- Fixed hinge pin of a grapple jaw, entered from the front.
- Datum: the front end. All bores are 80 mm.
- Frame supports: 0 to 61, 213 to 457 and 609 to 707 mm.
- Jaw bushes, 130 mm long, turn on it from 72 to 202 and from 468 to 598 mm.
- Each bush needs grease, at 123 and at 547 mm, from G1/4 nipples in the pin's ends.
- An M20 bolt crosses it at 679 mm.
- 450 kN on each bush; a jaw swings 74 degrees.
- Falling stones strike the front end. The pin must be drawn out forward.
- One per grapple, 120 a year.

Each bush loads the pin between two supports about 172 mm apart, taken 10 mm inside their mouths. That gives 450 × (172/4 - 130/8) = 12 kN m, and about 275 MPa where the grease outlet weakens the 79.85 mm section. I use 42CrMo4, turned, drilled, induction-hardened and ground, because the bushes rub on it.

Each bush has its own drilling, so one blocked line can't starve both. The front one is central, and its nipple sits in a 16 mm deep recess, safe from stones. The rear one lies 22 mm off centre, which leaves almost 6 mm of steel beside the lock bolt's hole. The outlets are 8 mm, wide enough for a tool to deburr the crossing.

Two M10 threads in the front end take a puller.

The part in build123d (millimetres):

```python
"""Wide pivot pin."""

from collections import namedtuple
from math import cos, radians, sin, tan
from build123d import *

def polar(r, angle):
    return r * cos(radians(angle)), r * sin(radians(angle))


Bore = namedtuple("Bore", "at way d depth thread thread_depth seat", defaults=(None, 0, None))
Thread = namedtuple("Thread", "d pitch drill")
M10 = Thread(10, 1.5, 8.5)
G14 = Thread(13.157, 1.337, 11.8)  # ISO 228 G1/4, for the nipples on the long drillings of the pivot pins
LARGEST_TWIST_DRILL = 25  # wider holes have flat floors
UP, DOWN = (0, 0, 1), (0, 0, -1)
BOTH = (-1, 1)


def tapped(at, way, thread, thread_depth, depth=None, seat=None):
    return Bore(at, way, thread.drill, depth or thread_depth, thread, thread_depth, seat)


def radial(r, angle, z):
    """Mouth and way of a hole that goes toward the axis."""
    return (*polar(r, angle), z), (*polar(-1, angle), 0)


PIVOT_D = 80
PIN_PLAY, PIN_CHAMFER, CENTRE_D = 0.15, 3, 8
CrossBolt = namedtuple("CrossBolt", "d hole_d head_seat nut_seat end")
CROSS_BOLT = CrossBolt(12, 13, (20, 12.5), (26, 2), 24)
LOCK_BOLT = CrossBolt(20, 20.5, (33, 4), (42, 4), 28)  # alone it bears the drag of a dry bush, 3 kN m, at 120 MPa
NIPPLE_SEAT = (22, 16)
PULLER_X = 23
FRAME_CHEEK_Y = 275
FRAME_CHEEK_T = 35
PIVOT_BOSS_PROUD = 25
LOCK_BOSS_PROUD = 62
HUB_Y = 125
HUB_L = 146


def half_section(points):
    """The face through (radius, height) points, to be revolved about Z."""
    return Face(Wire.make_polygon([(r, 0, z) for r, z in points]))


def pin_section(d, length):
    r = (d - PIN_PLAY) / 2
    return [(0, CENTRE_D / 2), (CENTRE_D / 2, 0), (r - PIN_CHAMFER, 0), (r, PIN_CHAMFER), (r, length - PIN_CHAMFER),
            (r - PIN_CHAMFER, length), (CENTRE_D / 2, length), (0, length - CENTRE_D / 2)]


def drill_point(d):
    return 0 if d > LARGEST_TWIST_DRILL else d / 2 / tan(radians(59))


def drill(holes):
    """Cuts holes in the part that is being built; threads are plain, at their major diameter."""
    tools = []
    for hole in holes:
        steps = [hole.seat, hole.thread and (hole.thread.d, hole.thread_depth), (hole.d, hole.depth)]
        points, reached = [(0, -1)], -1
        for d, depth in filter(None, steps):
            points += [(d / 2, reached), (d / 2, depth)] if depth > reached else [(d / 2, depth)]
            reached = depth
        points.append((0, reached + drill_point(hole.d)))
        tools.append(Plane(hole.at, z_dir=hole.way) * Solid.revolve(half_section(points), 360, Axis.Z))
    add(tools, mode=Mode.SUBTRACT)


def pin_cross_hole(d, z, bolt=CROSS_BOLT):
    return Bore(*radial(d / 2, 0, z), bolt.hole_d, d)


def puller_holes(z, way, angle):
    return [tapped((*polar(s * PULLER_X, angle), z), way, M10, 16, 22) for s in BOTH]


FRAME_Y = FRAME_CHEEK_Y + FRAME_CHEEK_T
PIVOT_PIN_Y = FRAME_Y + PIVOT_BOSS_PROUD
PIVOT_PIN_L = PIVOT_PIN_Y + FRAME_Y + LOCK_BOSS_PROUD
PIVOT_PIN = pin_section(PIVOT_D, PIVOT_PIN_L)
GREASE_Y = HUB_Y + HUB_L / 2 + 14  # the grease reaches each bush near its middle, as far in as the rear drill goes
GREASE_OFFSET = 22  # the rear drilling passes beside the cross bolt
GREASE_OUTLET_D = 8  # a deburring tool reaches the crossing through it
PIN_NIPPLES = [tapped((0, 0, 0), UP, G14, 26, PIVOT_PIN_Y - GREASE_Y + GREASE_OUTLET_D / 2, NIPPLE_SEAT),
               tapped((0, GREASE_OFFSET, PIVOT_PIN_L), DOWN, G14, 10, PIVOT_PIN_L - PIVOT_PIN_Y - GREASE_Y + GREASE_OUTLET_D / 2)]
PIVOT_PIN_HOLES = [pin_cross_hole(PIVOT_D, PIVOT_PIN_L - LOCK_BOLT.end, LOCK_BOLT), *PIN_NIPPLES,
                   *[Bore(*radial(PIVOT_D / 2, 90, PIVOT_PIN_Y + s * GREASE_Y), GREASE_OUTLET_D, PIVOT_D / 2 - hole.at[1]) for s, hole in zip(BOTH, PIN_NIPPLES)]]
WIDE_PIVOT_PIN_HOLES = PIVOT_PIN_HOLES + puller_holes(0, UP, 0)
section = PIVOT_PIN
holes = WIDE_PIVOT_PIN_HOLES
reliefs = ()

with BuildPart() as part:
    revolve(half_section(section), Axis.Z)
    for hollow in reliefs:
        revolve(half_section(hollow), Axis.Z, mode=Mode.SUBTRACT)
    if holes:
        drill(holes)

result = part.part
```
